Detergent enters a pressure washer's outlet through this part, which holds a soft hose of 6 mm bore and forms the seat of a non-return valve. From the body's face inward, its port is tapped M10 x 1 to 11.6 mm, opened to 11 mm for the first 2 mm to take an 8.5 x 1.5 mm O-ring, and ends at 13.5 mm. A light spring stands on that floor and pushes a 4.76 mm steel ball outward onto a 3.7 x 1 mm O-ring, and must be 6.8 mm long with the valve shut. While no detergent is drawn, the ball holds back up to 265 bar; in soap mode it lifts about 1.5 mm. The liquid is alkaline detergent, and 20,000 parts are needed a year.

A rubber seat seals a light ball well, but 265 bar would crush it, so the metal has to take the load. The bore is 5.5 mm for the first 6.5 mm, then steps down to 3 mm. The small O-ring is pressed into the corner. The ball squeezes it by about 0.2 mm and then lands on the edge of the 3 mm hole. That step lies 3.5 mm inside the body's face, which leaves the spring at its 6.8 mm.

At 265 bar, the water in the 11 mm port pushes outward with 2.5 kN, and 8 mm of M10 thread holds it. The wide bore ends before the 8.6 mm neck that carries the port's O-ring, so the neck keeps a thick wall.

I turn it from 13 mm hexagon brass. Outside, a 6.6 mm stem carries one 7.8 mm barb, which stretches the hose's bore by 30% and needs no clip.

The model, in CadQuery:

```python
"""Soap barb. z runs outward from the threaded inner end; the body's face lies at z = 10."""

import math

import cadquery as cq

# outside and bore, both as (diameter, z) points
outside = [(8.6, 0), (10, 0.7), (10, 8), (8.6, 8), (8.6, 10), (15.1, 10), (15.1, 15), (6.6, 15), (6.6, 22), (7.8, 22), (6.6, 26), (6.6, 29)]
bore = [(5.5, 0), (5.5, 6.5), (3, 6.5), (3, 29)]
flats = 13

hexagon = cq.Workplane("XY").polygon(6, flats / math.cos(math.pi / 6)).extrude(60)

piece = (
    cq.Workplane("XZ")
    .polyline([(d / 2, z) for d, z in [*outside, *bore[::-1]]])
    .close()
    .revolve(360, (0, 0, 0), (0, 1, 0))
    .intersect(hexagon)
)

result = piece
```
